This is the base of a small desktop robot arm for classrooms. It joins the arm's fixed waist hub to a wooden board. Positions are from the waist axis, x forward and back, y sideways.

- Board: flat, with M3 screws at x ±33, y ±49.5 mm. The part must lie flat on it, with nothing standing out below.
- Hub: stands on four hexagonal spacers, 5.5 mm across flats and tapped M3, on a 29 mm circle at 45°, 135°, 225° and 315°. They end on the part's top face.
- Load: 8.4 N of weight and, when the arm jams, a tilting moment of about 2.5 N m, forward or sideways.
- Use: dry rooms, with frequent mounting and removal by students.
- Number: 1,500 a year.

The part only has to spread four spacers to four board screws, so a flat plate does: 2 mm 6061-T6, laser-cut.

The spacers' screws come from below and must not stand out. Their holes are countersunk to 6.8 mm; an M3 countersunk head is 1.86 mm high and disappears in the 2 mm.

The outline follows the load: a middle 37 mm wide under the hub, and ends 80 mm wide that reach the screws. The worst tilt is sideways: 2.5 N m pulls with 2,500/59.7 = 42 N at one end's screws, 39 mm from the nearest spacers. Beside their countersinks 23 mm of width remains: 6 × 42 × 39/(23 × 2²) = 107 MPa, under half of this alloy's yield.

The board holes are slots. The screws sit at their outer ends, and the 8 mm of length also takes boards drilled as close as 50 mm. Four more 3.4 mm holes, on 25.5 × 46.5 mm round the middle, are spare.

The model, in CadQuery:

```python
"""Foot."""

import cadquery as cq

SHEET = 2
EDGE_R = 1.5
M3_CLEAR = 3.4
FOOT_QUARTER = [(18.5, 32), (33.5, 43), (40, 43), (40, 56), (17, 56), (11.5, 47.5)]
FOOT_BOLTS, FOOT_SLOT_L = (66, 99), 8
FOOT_HOLES = (25.5, 46.5)
FOOT_WINDOW, FOOT_WINDOW_Y = (8, 17), 31.5
FOOT_SUNK_BORE, FOOT_SUNK_D = 4, 6.8  # the hub's screws are sunk, so that the foot can lie flat on a board
HUB_PCD = 29


def both_sides(half):
    """An outline from its half at +y, anticlockwise."""
    return [(x, -y) for x, y in half] + half[::-1]


right = both_sides(FOOT_QUARTER[::-1])
windows = (
    cq.Workplane("XY")
    .pushPoints([(0, FOOT_WINDOW_Y), (0, -FOOT_WINDOW_Y)])
    .rect(*FOOT_WINDOW)
    .extrude(SHEET)
    .edges("|Z")
    .fillet(EDGE_R)
)
foot = (
    cq.Workplane("XY")
    .polyline(right + [(-x, -y) for x, y in right])
    .close()
    .extrude(SHEET)
    .edges("|Z")
    .fillet(EDGE_R)
    .cut(windows)
    .faces(">Z")
    .workplane(origin=(0, 0, 0))
    .rarray(FOOT_BOLTS[0] - FOOT_SLOT_L, FOOT_BOLTS[1], 2, 2)
    .slot2D(FOOT_SLOT_L + M3_CLEAR, M3_CLEAR)
    .cutThruAll()
    .faces(">Z")
    .workplane(origin=(0, 0, 0))
    .rarray(*FOOT_HOLES, 2, 2)
    .hole(M3_CLEAR)
    .faces("<Z")
    .workplane(origin=(0, 0, 0))
    .polarArray(HUB_PCD / 2, 45, 360, 4)
    .cskHole(FOOT_SUNK_BORE, FOOT_SUNK_D, 90)
)

result = foot
```
